One seal, under the hinged cover of a vacuum robot's dust bin, has to stop two leaks: in at the rim, and over the top of the filter. 100,000 a year.

Seen from above, with y rearward, the bin's outline spans x ±44.5 from y -46.3 to -26, then x ±67 to y 66. Corner radii from front to rear are 4, 5 (inward), 8 and 10 mm. A ledge runs round inside it, from 1.1 to 2.0 mm in from the outline. Level with the ledge are the filter's top, 72 x 10 mm about y 4, and two partition walls, x 37.5 to 38.9 on each side, from the filter back to the rear wall. Dirty air is outside these and in front, clean air between them.

Pressed shut, the cover's flat underside lies 2.0 mm above all of these; its latch, at the front, then lets it spring back by 0.2 mm there. It has a locating rib 4.7 mm in from the outline, round the front and along the sides as far back as y 54; the rear has none. Suction is up to 1,200 Pa. The owner opens the cover at each emptying.

All the faces to be sealed lie at one level under a flat cover, so one flat piece can do both jobs. It is die-cut from 3 mm self-adhesive foam and stuck to the cover, out of the way when the bin is emptied. With the cover pressed shut, it is squeezed by 1 mm, a third of its thickness. Once the cover has sprung back against its latch, 0.8 mm is left at the front, about a quarter, which still takes up some unevenness in rim and filter.

The outside lies 1.2 mm in from the bin's outline and just clears the step round the ledge. The rim band is 3.2 mm wide, which stops 0.3 mm short of the cover's rib, so the rib guides it when it is stuck on.

Bars 4 mm wide follow the partitions and cross the filter's top. On the 1.4 mm walls that leaves 1.3 mm on each side for misplacement.

Two openings remain, one over the dust chamber and one over the clean chamber, so the foam takes little of their room. The rim's ledge is only 0.9 mm wide; a nick in the foam there would leak.

CAD program (CadQuery, mm):

```python
"""Filter seal."""

import cadquery as cq

BIN_WALL = 2
BIN_X, BIN_REAR, BIN_SHOULDER, BIN_NOSE_X, BIN_FRONT = 67, 66, -26, 44.5, -46.3
FILTER = (72, 10, 30.3)
FILTER_Y = 4
FILTER_SEAL_T, FILTER_SEAL_W, RIM_SEAL_W, RIM_LIP = 3, 4, 3.2, 1.1
FILTER_PAD, FILTER_PAD_SQUEEZE = (11, 30, 2), 0.8
GROOVE_X = FILTER[0] / 2 + FILTER_PAD[2] - FILTER_PAD_SQUEEZE


def mirrored(corners):
    """The corners of an outline that is the same to either side, from its right half."""
    return [*corners, *[(-x, *rest) for x, *rest in reversed(corners)]]


def prism(corners, height):
    """A straight prism from z = 0, its outline through corners (x, y, radius)."""
    solid = cq.Workplane("XY").polyline([corner[:2] for corner in corners]).close().extrude(height)
    for x, y, radius in corners:
        solid = solid.edges(cq.selectors.NearestToPointSelector((x, y, height / 2))).fillet(radius)
    return solid


def bin_corners(grow=0):
    """The right half of the bin's outline, from front to rear."""
    g = grow
    return [
        (BIN_NOSE_X + g, BIN_FRONT - g, max(4 + g, 1)),
        (BIN_NOSE_X + g, BIN_SHOULDER - g, 5 - g),
        (BIN_X + g, BIN_SHOULDER - g, 8 + g),
        (BIN_X + g, BIN_REAR + g, 10 + g),
    ]


def filter_seal_corners():
    """The seal's outline, round the bin's rim, and its openings over the dust chamber and the clean one."""
    x, half, edge = GROOVE_X + BIN_WALL / 2, FILTER_SEAL_W / 2, RIM_LIP + 0.1
    inside = bin_corners(-edge - RIM_SEAL_W)
    rear = inside[-1][1]
    rim = bin_corners(-edge)
    dust = [*inside, (x + half, rear, 1), (x + half, FILTER_Y - half, 2)]
    clean = [(x - half, FILTER_Y + half, 1), (x - half, rear, 1)]
    return [mirrored(corners) for corners in (rim, dust, clean)]


rim, dust, clean = [prism(corners, FILTER_SEAL_T) for corners in filter_seal_corners()]

result = rim.cut(dust).cut(clean)
```
